A differential has two of these gears, facing each other on one cross shaft. They pass the drive to both side gears and spin when the wheels' speeds differ. All distances are from the apex where the gear axes meet.

- Side gears: 16 teeth, pitch cone half angle 55.5 degrees, pressure angle 25 degrees, tip cone 59.5 degrees, teeth 46% of the pitch, axes at 90 degrees to this one.
- Contact centred 39.5 mm out.
- Cross shaft: 17.45 mm, with oil flats along the gear's whole length. It pushes the gear with 23 kN.
- Behind the gear: a dished washer, 39 mm across, inner radius 47.7 mm about the apex, taking 6.1 kN of thrust. End play 0.05 mm.
- Fitted through a window 66 mm high.
- Yearly need: 100,000.

With 16 teeth on a 55.5 degree cone, the mate calls for 16 x tan 34.5° = 11 teeth here. The gear is 16MnCr5, forged with finished teeth and carburised. Bore and back are turned in one chucking, so they stay true to each other, and ground after hardening.

The back is a sphere of 47.65 mm radius about the apex, 0.05 mm short of the washer. If the gear shifts on it, its cone still points at the apex.

The bore is 17.55 mm, giving 0.10 mm of play for oil. It is about 20 mm long, so 23 kN presses on the shaft with 65 MPa. At the small end 5.8 mm of rim remains between tooth root and bore, and the outer edge there is rounded. A countersink opens the bore at the back. The outside diameter of 56 mm leaves 5 mm above and below in the window.

The model, in CadQuery:

```python
"""Spider gear."""

from math import acos, asin, atan, cos, degrees, radians, sin, sqrt, tan
import cadquery as cq

CHAMFER = 1
SPHERE_R, CROSS_BORE = 48.5, 17.5  # spider seats
SHAFT_D = CROSS_BORE - 0.05
SIDE_TEETH, SPIDER_TEETH, PRESSURE_ANGLE, BACKLASH, ROOT_CLEARANCE = 16, 11, 25, 0.06, 1.2
SIDE_TIP, SPIDER_TIP, SPIDER_SHARE, GEAR_DRAFT = 59.5, 40, 0.54, 5
FACE_MIDDLE, FACE_WIDTH, CROWN, TIP_RELIEF = 39.5, 14, 0.01, 0.02  # the flanks bear in their middle; 0.15 of backlash with the gears seated
SPIDER_WASHER_T = 0.8
END_PLAY = 0.05
SPIDER_PLAY = 0.1
SPIDER_D, SPIDER_TOE, SPIDER_TOE_ROUND, BORE_CHAMFER = 56, 26, 10, 0.5
SPIDER_BORE, SPIDER_BACK = SHAFT_D + SPIDER_PLAY, SPHERE_R - SPIDER_WASHER_T - END_PLAY


def polar(r, angle):
    return r * cos(radians(angle)), r * sin(radians(angle))


def tooth_gaps(teeth, mate_teeth, tip, mate_tip, share, toe, heel):
    """All gaps of a straight bevel gear with crowned spherical involute flanks; share is the tooth's part of the pitch."""
    pitch = atan(teeth / mate_teeth)
    base = asin(sin(pitch) * cos(radians(PRESSURE_ANGLE)))

    def involute(cone):
        return degrees(acos(cos(cone) / cos(base)) / sin(base) - acos(tan(base) / tan(cone)))

    def flank(z, cone):
        r, along, up = z * tan(cone), 2 * (z / cos(cone) - FACE_MIDDLE) / FACE_WIDTH, max(cone - pitch, 0) / (radians(tip) - pitch)
        return polar(r, half_gap + involute(cone) - involute(pitch) + degrees((CROWN * along**2 + TIP_RELIEF * up**3) / r))

    half_gap = 180 / teeth * (1 - share) + degrees(BACKLASH / 4 / (SPIDER_BACK * sin(pitch)))
    root, high = radians(90 - mate_tip - ROOT_CLEARANCE), radians(tip + ROOT_CLEARANCE)
    low = max(radians(90 - mate_tip), base + radians(ROOT_CLEARANCE / 4))  # the flank keeps its draft down to the root's round
    cones = [low + (high - low) * k / 7 for k in range(8)]
    sections = []
    for z in (toe, (toe + heel) / 2, heel):
        left = [flank(z, cone) for cone in cones]
        right = [(x, -y) for x, y in left]
        section = (
            cq.Workplane("XY", origin=(0, 0, z))
            .moveTo(*left[0])
            .spline(left[1:], includeCurrent=True)
            .lineTo(*right[-1])
            .spline(right[-2::-1], includeCurrent=True)
            .threePointArc((z * tan(root), 0), left[0])
            .close()
        )
        sections.append(section.val())
    gap = cq.Solid.makeLoft(sections)
    return cq.Workplane("XY").newObject(
        [gap.moved(cq.Location((0, 0, 0), (0, 0, 1), 360 / teeth * k)) for k in range(teeth)]
    )


def spider_blank():
    """The spider gear without its gaps and bore."""
    slope, lean = tan(radians(SPIDER_TIP)), tan(radians(GEAR_DRAFT))
    heel = (SPIDER_D / 2, sqrt(SPIDER_BACK**2 - SPIDER_D**2 / 4))
    tip = SPIDER_D / 2 - lean * (heel[1] - SPIDER_D / 2 / slope)
    heel_angle = degrees(acos(SPIDER_D / 2 / SPIDER_BACK))
    return (
        cq.Workplane("XZ")
        .moveTo(0, SPIDER_BACK)
        .lineTo(0, SPIDER_TOE)
        .lineTo(SPIDER_TOE * slope, SPIDER_TOE)
        .lineTo(tip, tip / slope)
        .lineTo(*heel)
        .threePointArc(polar(SPIDER_BACK, (heel_angle + 90) / 2), (0, SPIDER_BACK))
        .close()
        .revolve(360, (0, 0, 0), (0, 1, 0))
        .faces("<Z")
        .edges()
        .fillet(SPIDER_TOE_ROUND)
    )


def spider_gaps():
    return tooth_gaps(SPIDER_TEETH, SIDE_TEETH, SPIDER_TIP, SIDE_TIP, SPIDER_SHARE, SPIDER_TOE - 1, SPHERE_R)


gear = (
    spider_blank()
    .copyWorkplane(cq.Workplane("XY", origin=(0, 0, SPIDER_BACK)))
    .pushPoints([(0, 0)])
    .cskHole(SPIDER_BORE, SPIDER_BORE + 2 * (CHAMFER + BORE_CHAMFER), 90)
    .cut(spider_gaps())
)

result = gear
```
